A fitter needs a simple way to draw a robot's wrist belt taut, by pushing the sliding plate that carries the motor, before the plate's own screws are tightened. An M5 thread in the forearm is the datum; the plate is 4.76 thick and has a notch 16.4 wide, its rear flank, which takes the push, 8 from that thread at mid-travel and its front flank 8.4, with its floor 11 mm away, and it must move 2.5 mm either way. The push is about 180 N, room is tight so no spanner fits round the part, and 800 are used a year.

A round disc on an off-centre hole does it, with no thread or spring. The disc is 16 mm across, which just fills the notch, and its 5.5 mm hole sits 2.5 off centre, so half a turn moves the plate through 5 mm. Its farthest edge is 10.5 from the pivot and clears the notch's floor.

At 180 N the belt turns the disc back with at most 180 × 2.5 = 450 N mm. As the disc is turned against it, friction of 0.15 at the flank and the screw adds 180 × 0.15 × (8 + 2.5) = 284, which makes 734 N mm. A 3 mm hole on the far side of the centre takes a pin to turn it by, since there is no room for flats and a spanner. The pin stands 6.5 from the pivot, so it takes up to 734 / 6.5 = 113 N. A plain pin with a handle won't do: pushed 30 mm above the disc, 3 mm of steel is bent with 113 × 30 / 2.65 = 1280 MPa, and tips out of so shallow a hole. So the pin is a short one, 2.8 thick, in the end of a tube spanner no wider than the disc, which slips over the M5 screw's head and turns about it. The pin stands 5 out, down to the forearm, so the tube stays clear of the plate. With a cross handle the fitter needs less than 1 N m.

The disc is 3.04 thick, thinner than the plate, and lies within the notch's depth. The belt's load passes to the plate's own screws once they are tight, so S235 cut by laser will do, deburred and zinc plated.

The part in CadQuery (millimetres):

```python
"""Belt eccentric. The origin is the disc's centre; the M5 thread's axis is at x = 2.5."""

import cadquery as cq

CLEAR = {3: 3.4, 4: 4.5, 5: 5.5, 6: 6.6, 8: 9, 10: 11, 12: 13.5}
SHEET = 3.04
ECCENTRIC_D = 16
ECCENTRIC_THROW = 2.5

result = (
    cq.Workplane("XY")
    .circle(ECCENTRIC_D / 2)
    .moveTo(ECCENTRIC_THROW, 0).circle(CLEAR[5] / 2)
    .moveTo(-4, 0).circle(3 / 2)  # a pin in the small hole turns it
    .extrude(SHEET)
)
```
